Under the electronics tray of a swimming robot hangs a 470 g lithium pouch pack, and this part holds it. The pack measures 46 × 138 × 36 mm; it may be 1.6 mm over in width and length, and swells by up to 1 mm in depth. Taking the tray's underside above the pack's centre as datum, the tray has M3 threads at 31 mm to each side and 30 mm fore and aft. The tray slides into a 100 mm bore whose axis lies 1 mm below the datum, rails stand 40.5 mm to each side, and a module begins 75 mm to the rear. The pack's leads leave its rear end 22 mm down, within 16 mm of the centreline. The space is dry, but the robot is knocked about in surf. Five a year.

The pack must sit firmly without being squeezed as it swells. I make an open trough, 47.6 × 139.6 × 38 mm inside, which leaves 2 mm in depth for a soft pad. Walls and floor are 2.4 mm. The lower corners stay 2.7 mm inside the bore.

It is printed in PETG, standing on its floor, because five a year justify no tool. Ears 4 mm thick run along the middle 72 mm of both sides and slope down into the walls, so the pack's weight doesn't hang on a thin ledge. Four 3.4 mm holes take screws from below, and 6.6 mm counterbores let their heads and the key through the slope.

Both end walls are cut down by 26 mm over a width of 37.6 mm. The leads pass above what is left, and the remaining 12 mm keeps the pack from sliding out.

CAD program (CadQuery, mm):

```python
"""Battery holder. An open trough that hangs from z = 0 on screws from below, with low end walls over which the leads leave."""

import cadquery as cq

PRINT_HOLE = 3.4
COUNTERBORE = 6
BATTERY = (46, 138, 36)
HOLDER_WALL = 2.4
HOLDER_SCREWS = (62, 60)
HOLDER_EAR = 4
BATTERY_PLAY = 1.6
PAD_ROOM = 2

wide = BATTERY[0] + BATTERY_PLAY
long = BATTERY[1] + BATTERY_PLAY
deep = BATTERY[2] + PAD_ROOM
reach = HOLDER_SCREWS[0] / 2 + 5

ears = (
    cq.Workplane("XZ")
    .polyline([(-reach, 0), (-reach, -HOLDER_EAR), (-wide / 2, -16), (wide / 2, -16), (reach, -HOLDER_EAR), (reach, 0)])
    .close()
    .extrude(HOLDER_SCREWS[1] / 2 + 6, both=True)
)
pocket = cq.Workplane("XY").rect(wide, long).extrude(-deep)
lead_exit = cq.Workplane("XY").rect(wide - 10, 2 * long).extrude(-(deep - 12))
screw_holes = cq.Workplane("XY").rarray(*HOLDER_SCREWS, 2, 2).circle(PRINT_HOLE / 2).extrude(-deep)
counterbores = (
    cq.Workplane("XY", origin=(0, 0, -HOLDER_EAR))
    .rarray(*HOLDER_SCREWS, 2, 2)
    .circle(COUNTERBORE / 2 + 0.3)
    .extrude(-deep)
)

result = (
    cq.Workplane("XY")
    .rect(wide + 2 * HOLDER_WALL, long + 2 * HOLDER_WALL)
    .extrude(-(deep + HOLDER_WALL))
    .union(ears)
    .cut(pocket)
    .cut(lead_exit)
    .cut(screw_holes)
    .cut(counterbores)
)
```
